- Carries propane from a control valve to the jet holder of one burner in a camping stove.
- Datum: a point on the valve's level axis, straight above its outlet.
- Valve end: a socket in the valve's underside, which lies 8 mm below the datum. It points straight down, 5.1 mm in bore and 4 mm deep.
- Burner end: an equal socket in the side of an upright holder, 16 mm in diameter. The holder's axis is 183.1 mm away horizontally; the socket faces the valve, 29.2 mm below the datum.
- Both fittings are brass and fixed in place.
- The case's floor lies 12 mm below the lower socket's axis.
- Gas: up to 1.2 bar, 0.06 g/s.
- Joints must stay tight for life in the warmth under a cooktop.
- 120,000 a year.

Soft copper tube suits this: it bends cold without cracking and silver brazes straight into brass. I take 5 mm tube, which leaves 0.1 mm in the sockets for the braze to run into.

The wall is 0.8 mm. Pressure hardly matters, since 1.2 bar gives a hoop stress of about 0.3 MPa; the wall is there for bending and handling. The bore is 3.4 mm, and 0.06 g/s at about 2 bar absolute moves through it at under 2 m/s, so little pressure is lost.

The two ends lie in one upright plane, so a single right-angle bend joins them. Its radius is 15 mm, three diameters. The upright leg is 25.2 mm long with 4 mm of it in the socket, so about 6 mm of straight tube shows below the valve. A 20 mm radius would leave only 1 mm, and the bend would nearly start in the joint.

The part in CadQuery (millimetres):

```python
"""Burner line."""

import math

import cadquery as cq

SHEET = 0.8
CASE_D = 390
CASE_H = 65
FOOT_H = 20
RIM_Z, FLOOR_Z = FOOT_H + CASE_H, FOOT_H + SHEET
WALL_Y = CASE_D / 2 - SHEET
TOP_T = 0.6
WELL_H = 36
STAGE_H = 3.5
TOP_Z = RIM_Z + TOP_T
WELL_Z = TOP_Z - WELL_H
BURNER_X = 158
BURNERS = [(-BURNER_X, WELL_Z + STAGE_H), (BURNER_X, WELL_Z + STAGE_H), (0, WELL_Z)]
KNOB_Z, KNOB_X, INNER_X = 62, 193, 153
VALVES = [-KNOB_X, KNOB_X, INNER_X]
BODY_W = 16
OUTLET_Z = 14.5
LINE_D = 5
TUBE_WALL = 0.8
SOCKET = 4
LINE_R = 15
HOLDER_D = 16
HOLDER_PORT = 12
OUTLET_Y = OUTLET_Z - WALL_Y
LINE_RUNS = [math.hypot(b - v, OUTLET_Y) for v, (b, _) in zip(VALVES, BURNERS)]
TUBE_END = BODY_W / 2 - SOCKET
LINE_DROP = KNOB_Z - FLOOR_Z - HOLDER_PORT
LINE_PATHS = [[(0, -TUBE_END), (0, -LINE_DROP), (run - HOLDER_D / 2 + SOCKET, -LINE_DROP)] for run in LINE_RUNS]
points = LINE_PATHS[0]
d = LINE_D
wall = TUBE_WALL
radius = LINE_R

start, corner, end = points
path = (
    cq.Workplane("XZ")
    .moveTo(*start)
    .lineTo(corner[0], corner[1] + radius)
    .tangentArcPoint((corner[0] + radius, corner[1]), relative=False)
    .lineTo(*end)
)

tube = (
    cq.Workplane("XY", origin=(start[0], 0, start[1]))
    .circle(d / 2)
    .circle(d / 2 - wall)
    .sweep(path)
)

result = tube
```
